Four M6 screws hold steel rigging to the back of a powered loudspeaker. Their T-nuts sit on the inner face of the back, inside the compartment with mains wiring. A cover must keep the nuts from working out and keep the rigging's metal apart from that wiring.

- Nut centres: a rectangle 64 mm wide and 90 mm high. Take its middle as datum.
- Each nut's flange is 19 mm across and stands 1.3 mm off the wood; the screw's end stands 1 mm off it.
- Smaller nuts, 15 mm across, stand 59 mm to either side; the shell closes in 70 mm above and below.
- The back is 15 mm plywood. Vibration from the woofers is constant.
- 1,200 a year.

The cover is never removed.

Since it never comes off, the cover can be glued, and plywood glued to plywood insulates and needs no fasteners that would themselves enter the compartment.

It is a block of 96 x 122 x 9 mm. Four round seats, 21 mm across and 2.5 mm deep, are routed into the face that meets the back. Each gives a 19 mm flange 1 mm of room all round and clears both flange and screw end in height, so the cover lies flat on its glue. Behind each seat 6.5 mm of wood remains, which keeps a loosened nut in its hole and separates it from the wiring.

The seats leave 5.5 mm of wood to the nearest edge, enough for an unbroken glue line round the outside. The block ends 3.5 mm short of the smaller nuts at each side.

It is sawn to size and routed from one face, with no tool of its own.

CAD program (CadQuery, mm):

```python
"""Nut cover. The face that meets the back lies on z = 0, with y up; the middle of the four nuts is at y = 15."""

import cadquery as cq

NUT_COVER = (96, 122, 9)
TEE_NUTS = {6: (19, 1.3, 12)}  # flange, sheet, height
SPINE_X = 32
EL_SPINE = dict(bolts=(-30, 60))


def spine_bolts(spine):
    return [(x, z) for x in (-SPINE_X, SPINE_X) for z in spine["bolts"]]


recesses = (
    cq.Workplane("XY")
    .pushPoints(spine_bolts(EL_SPINE))
    .circle(TEE_NUTS[6][0] / 2 + 1)
    .extrude(2.5)
)

result = (
    cq.Workplane("XY", origin=(0, sum(EL_SPINE["bolts"]) / 2, 0))
    .box(*NUT_COVER, centered=(True, True, False))
    .cut(recesses)
)
```
